This strap keeps a 3.7 kg battery from jumping or sliding forward in a mobile robot. A service person removes it from the front.

Datum: middle of the battery's base; y points forward.

- The battery is 100 wide, 200 long and 110 mm high. A 3 mm foam pad on top should be squeezed by about 0.9 mm.
- Sockets on the battery's front leave a free strip from x = -30 to 30.
- Behind the battery stands a 1.5 mm sheet, 0.5 mm clear of it, with a slot 31 mm wide from z = 111.1 to 113.6.
- In front, a flat seat at z = 0 has M4 threads at (±16, 117).
- The strap leaves forward through an opening whose top edge is at z = 118.
- Loads of 73 N upward or forward.
- One per robot, 2,000 robots a year.

Only the front can be reached, so the strap hooks in at the back and is screwed at the front. It is a step folded from 1.5 mm galvanised sheet: over the top, down the front, and out to a foot.

A tongue 30 mm wide and 12 mm long enters the slot. The strap's underside is at 112.1 mm, which squeezes the foam to 2.1 mm and keeps the battery from rattling. Its top, at 113.6 mm, bears on the slot's upper edge and passes under the opening.

The width is 56 mm, 2 mm clear of the sockets on each side. As a beam over the 200 mm battery, 73 x 200 / 8 = 1,825 N mm on 21 mm³ gives 87 MPa, below the sheet's yield. The foot's holes are 5.5 mm for M4 screws, so the strap still finds its threads when the folds vary.

The part in CadQuery (millimetres):

```python
"""Battery strap."""

import cadquery as cq

CLEAR = {3: 3.4, 4: 4.5, 5: 5.5, 6: 6.6, 8: 9}  # ISO 273, medium
BATTERY = (100, 200, 110)
SHEET_T = 1.5
PAD_T = 3
PAD_SQUEEZE = 0.9
STRAP_W = 56
STRAP_END = 126
STRAP_TONGUE = (30, 12)
STRAP_SCREWS = [(-16, 117), (16, 117)]

STRAP_LEG, STRAP_H = BATTERY[1] / 2 + 0.5, BATTERY[2] + PAD_T - PAD_SQUEEZE
STRAP_SHOULDER = SHEET_T - STRAP_LEG

strap = (
    cq.Workplane("YZ")
    .moveTo(STRAP_SHOULDER, STRAP_H)
    .lineTo(STRAP_LEG - SHEET_T, STRAP_H)
    .tangentArcPoint((SHEET_T, -SHEET_T))
    .lineTo(STRAP_LEG, 2 * SHEET_T)
    .tangentArcPoint((2 * SHEET_T, -2 * SHEET_T))
    .lineTo(STRAP_END, 0)
    .lineTo(STRAP_END, SHEET_T)
    .lineTo(STRAP_LEG + 2 * SHEET_T, SHEET_T)
    .tangentArcPoint((-SHEET_T, SHEET_T))
    .lineTo(STRAP_LEG + SHEET_T, STRAP_H - SHEET_T)
    .tangentArcPoint((-2 * SHEET_T, 2 * SHEET_T))
    .lineTo(STRAP_SHOULDER, STRAP_H + SHEET_T)
    .close()
    .extrude(STRAP_W / 2, both=True)
)
tongue = (
    cq.Workplane("XY")
    .box(*STRAP_TONGUE, SHEET_T, centered=(True, False, False))
    .translate((0, STRAP_SHOULDER - STRAP_TONGUE[1], STRAP_H))
)
strap = (
    strap.union(tongue)
    .copyWorkplane(cq.Workplane("XY"))
    .pushPoints(STRAP_SCREWS)
    .circle(CLEAR[5] / 2)
    .cutThruAll()
)

result = strap
```
